Closing the top of a pneumatic lift's body, this plate brings in the air and stops the piston, which pushes up with as much as 210 N. From the rod's axis and the body's top face (78 x 30 mm, and a rib 12 mm wide that stands out 3 mm at the middle of the front), the bore is 20 mm wide with a ring seat of 24 mm around it for an O-ring, the piston's 13 mm rubber damper stops 6 mm down, M3 threads lie 15.5 mm each side, 3 mm forward and 6 mm back, and two 13 mm guide bores, 28 mm each side, must breathe. An M5 flow control enters from the right, 9.5 mm forward; two M4 posts, 22 mm each side, carry a light cable chain plate 25 mm above; pressure peaks at 8 bar, and 100 plates are made a year.

The port sets the thickness: an M5 thread in the edge of a 10 mm plate leaves 2.5 mm above and below. I mill the plate from 6061-T6, since the holes come in from five sides.

A nose of 19.94 mm reaches 6 mm into the bore. It centres the plate and meets the damper. The air comes down through it in a 2 mm hole about 8 mm from the axis, outside the damper's 6.5 mm radius, so the resting piston never shuts it.

At 8 bar the 24 mm ring seat sees 360 N. Of the four M3 screws the front two lie nearer the axis and take 120 N each, the rear two 60 N each. Their heads are sunk 3.5 mm.

Above each guide bore a 2 mm hole meets a 3 mm vent in the plate's end, so the rising rods do not compress air. The post threads go right through. The plate also has a second M5 port at the front, to be plugged, with its own hole through the nose, and a rebate along the rear edge. An M3 test port at the front, 28 mm to the right, opens into the air passage and must be plugged too.

CAD program (CadQuery, mm):

```python
"""Upper lift plate."""

import math
import cadquery as cq

SIDES = {"+X": (1, 0, 0), "-X": (-1, 0, 0), "-Y": (0, -1, 0), "-Z": (0, 0, -1)}
PITCH = {3: 0.5, 4: 0.7, 5: 0.8}
CORE = {3: 2.5, 4: 3.3, 5: 4.2}
CLEAR = {3: 3.4}
POINT = 0.3  # height of a drill's point, in diameters


def span(width, middle=0):
    return middle - width / 2, middle + width / 2


LIFT_W = 78
LIFT_D = 30
LIFT_PLATE_T = 10
GUIDE_X = span(56)
LIFT_BORE = 20
RIB_W, RIB_H = 12, 3
PLATE_SCREWS = [(x, y) for x in span(31) for y in (-3, 6)]
LIFT_SPIGOT_L, LIFT_SPIGOT_D, PLATE_SCREW_SUNK = 6, LIFT_BORE - 0.06, 3.5
LIFT_PORT_Y, SPARE_PORT_X, POST_X = -9.5, -9.5, span(44)
LIFT_PASSAGES = [(2, -7.8), (-7.9, -1.5)]


def drilled(side, at, d, depth):
    """A drilling with its point, entering from one side."""
    start, into = cq.Vector(*at), cq.Vector(*SIDES[side]) * -1
    point = cq.Solid.makeCone(d / 2, 0, POINT * d, start + into * depth, into)
    return cq.Workplane(obj=cq.Solid.makeCylinder(d / 2, depth, start, into)).union(cq.Workplane(obj=point))


def tapped(side, at, d, depth):
    """A thread and the drilling that comes first."""
    start, into = cq.Vector(*at), cq.Vector(*SIDES[side]) * -1
    thread = cq.Solid.makeCylinder(d / 2, depth, start, into)
    return drilled(side, at, CORE[d], depth + 2 * PITCH[d]).union(cq.Workplane(obj=thread))


mid = LIFT_PLATE_T / 2
rib_foot = (RIB_W - 0.5) / 2
rib_top = rib_foot - RIB_H / math.tan(math.radians(50))

# plate with its rib
part = (
    cq.Workplane("XY")
    .polyline([
        (-LIFT_W / 2, -LIFT_D / 2),
        (-rib_foot, -LIFT_D / 2),
        (-rib_top, -LIFT_D / 2 - RIB_H),
        (rib_top, -LIFT_D / 2 - RIB_H),
        (rib_foot, -LIFT_D / 2),
        (LIFT_W / 2, -LIFT_D / 2),
        (LIFT_W / 2, LIFT_D / 2),
        (-LIFT_W / 2, LIFT_D / 2),
    ])
    .close()
    .extrude(LIFT_PLATE_T)
    .edges("|Z")
    .edges(cq.selectors.BoxSelector((-RIB_W, -LIFT_D, -1), (RIB_W, 0, LIFT_PLATE_T + 1)))
    .fillet(2.5)
)

# spigot
part = part.union(
    cq.Workplane("XY").circle(LIFT_SPIGOT_D / 2).extrude(-LIFT_SPIGOT_L).edges("<Z").chamfer(0.4)
)

# rebate along the rear edge
part = part.cut(
    cq.Workplane("XY", origin=(0, LIFT_D / 2 - 4.5, LIFT_PLATE_T - 4))
    .box(LIFT_W + 2, 10, 10, centered=(True, False, False))
)

# screws and posts
part = (
    part.copyWorkplane(cq.Workplane("XY", origin=(0, 0, LIFT_PLATE_T)))
    .pushPoints(PLATE_SCREWS)
    .cboreHole(CLEAR[3], 6, PLATE_SCREW_SUNK)
    .pushPoints([(x, 0) for x in POST_X])
    .hole(4)
)

# M5 port and its passages to the bore
port = (LIFT_W / 2, LIFT_PORT_Y, mid)
part = part.cut(tapped("+X", port, 5, 5.3)).cut(drilled("+X", port, 3.3, LIFT_W / 2 - 1))
for x, y in LIFT_PASSAGES:
    part = part.cut(drilled("-Z", (x, y, -LIFT_SPIGOT_L), 2, LIFT_SPIGOT_L + LIFT_PLATE_T / 2))

# spare M5 port
spare_port = (SPARE_PORT_X, -LIFT_D / 2, mid)
part = part.cut(tapped("-Y", spare_port, 5, 6.3).union(drilled("-Y", spare_port, CORE[5], LIFT_D / 2)))

# test port and side thread
part = part.cut(tapped("-Y", (GUIDE_X[1], -LIFT_D / 2, mid), 3, 3.8))
part = part.cut(tapped("-X", (-LIFT_W / 2, LIFT_PORT_Y, mid), 4, 5))

# vents
for x, side in zip(span(LIFT_W), ("-X", "+X")):
    part = part.cut(drilled(side, (x, 0, mid), 3, LIFT_W / 2 - GUIDE_X[1]))
for x in span(60):
    part = part.cut(drilled("-Z", (x, 0, 0), 2, LIFT_PLATE_T / 2))

result = part
```
